Design the plate that carries all six legs of a desktop walking robot; 3,000 a year, indoor use. The datum is its centre, y to the rear.

- Hip servos come up from below. Axes: (±31.6, ±56.6), pointing out at 45°, and (±43.5, 0), pointing sideways. Each case is 23 × 12 mm, from 5.5 mm outside its axis to 17.5 inside. Lugs bear on the underside, with M2 holes 7.75 mm outside and 19.75 inside the axis.
- M3 posts: (±35, ±41) above and below; (±35, 13.5) below only.
- Sensor bracket below: M2 at (±12.5, -63.5).
- Board parts stand up through the plate: |x| to 24 where |y| is 11 to 32, |x| to 16.5 where |y| is under 38, and |x| to 7 as far as y = -48. Servo leads rise at x = ±28.8, y = ±31.3 and 16.5.

A middle foot puts 0.23 N m on its hip. The fork arms turn above and below the plate, and their back passes 16.5 mm from each hip axis.

The plate is flat and needed 3,000 times, so I laser cut it from 1.5 mm 6061-T6 and tap it. An M2 thread gets 1.5 / 0.4 = 3.75 pitches, enough to take the servo screws without nuts.

Each servo sits in a closed window of 23.3 × 12.3 mm, 0.15 mm clear all round, so the case locates itself and the lugs carry the load. The rim follows the hips. At the middle ones it runs out to x = 54.5, which leaves 2.25 mm beyond the tapped hole and stays inside the fork's sweep.

One large central opening passes the board's parts and the leads. It narrows to 41 mm between the middle hips, to keep metal round their inner screws. Beside it the plate is only 6.5 mm wide, which is weak in twist. The holes at (±35, 13.5) therefore matter: those posts take the middle foot's moment down to the plate below. Two small arrows are cut at the ends.

The part in CadQuery (millimetres):

```python
"""Chassis."""

import cadquery as cq

SHEET = 1.5
M2 = 2.0
M2_CLEAR = 2.2
M3_CLEAR = 3.2
CASE_W, CASE_NOSE, CASE_TAIL = 12.0, 5.5, -17.5
CASE_L, CASE_MID = CASE_NOSE - CASE_TAIL, (CASE_NOSE + CASE_TAIL) / 2
LUG_PITCH = 27.5
LUG_HOLES = [(CASE_MID + k * LUG_PITCH / 2, 0) for k in (1, -1)]
SEAT_PLAY = 0.15  # round the case in its seat
POST_XY = (35.0, 41.0)
HIP_POSTS = [(k * POST_XY[0], 13.5) for k in (1, -1)]  # behind each middle hip, which would else twist the chassis
CORNER_HIP, MIDDLE_HIP, CORNER_SPLAY = (31.6, 56.6), 43.5, 45.0
BODY_X = 38.5
NOSE_Y = 70.5
CHASSIS_RIM = [(33.2, NOSE_Y), (45.3, 58.4), (45.3, 56.3), (BODY_X, 49.5), (BODY_X, 18), (52.5, 9), (54.5, 7)]
CHASSIS_OPENING = [(7, 49.5), (23, 33.5), (32, 33.5), (32, 17), (20.5, 6.5)]
CHASSIS_ARROW = [(-2.8, 58.3), (2.8, 58.3), (0, 61.7)]
TAB_HOLE_XY = (12.5, -63.5)
LEGS = [(k * x, y, 90 - k * (90 - heading))
        for k in (1, -1)
        for x, y, heading in ((CORNER_HIP[0], -CORNER_HIP[1], -CORNER_SPLAY), (MIDDLE_HIP, 0, 0), (*CORNER_HIP, CORNER_SPLAY))]


def four(x, y):
    """A place in all four quadrants."""
    return [(a * x, b * y) for b in (1, -1) for a in (1, -1)]


def both_sides(points):
    """An outline from its +x half."""
    return [*points, *((-x, y) for x, y in reversed(points))]


def all_round(points):
    """An outline from its first quadrant, given clockwise."""
    return both_sides([*points, *((x, -y) for x, y in reversed(points))])


def rounded(points, radius):
    return cq.Workplane("XY").polyline(points).close().extrude(SHEET).edges("|Z").fillet(radius)


HIP_PLACES = [cq.Location((x, y, 0), (0, 0, 1), heading) for x, y, heading in LEGS]
CHASSIS_LUG_HOLES = [(hip * cq.Location((x, y, 0))).toTuple()[0][:2] for hip in HIP_PLACES for x, y in LUG_HOLES]
TAB_HOLES = [(k * TAB_HOLE_XY[0], TAB_HOLE_XY[1]) for k in (1, -1)]

chassis = rounded(all_round(CHASSIS_RIM), 1.5).cut(rounded(all_round(CHASSIS_OPENING), 2))

seat = (
    cq.Workplane("XY")
    .box(CASE_L + 2 * SEAT_PLAY, CASE_W + 2 * SEAT_PLAY, SHEET, centered=(True, True, False))
    .edges("|Z")
    .fillet(0.5)
    .translate((CASE_MID, 0, 0))
)
for hip in HIP_PLACES:
    chassis = chassis.cut(cq.Workplane(obj=seat.val().moved(hip)))

for k in (1, -1):
    chassis = chassis.cut(rounded([(x, k * y) for x, y in CHASSIS_ARROW], 0.3))

for places, diameter in (
    (four(*POST_XY) + HIP_POSTS, M3_CLEAR),
    (TAB_HOLES, M2_CLEAR),
    (CHASSIS_LUG_HOLES, M2),
):
    chassis = chassis.cut(cq.Workplane("XY").pushPoints(places).circle(diameter / 2).extrude(SHEET))

result = chassis
```
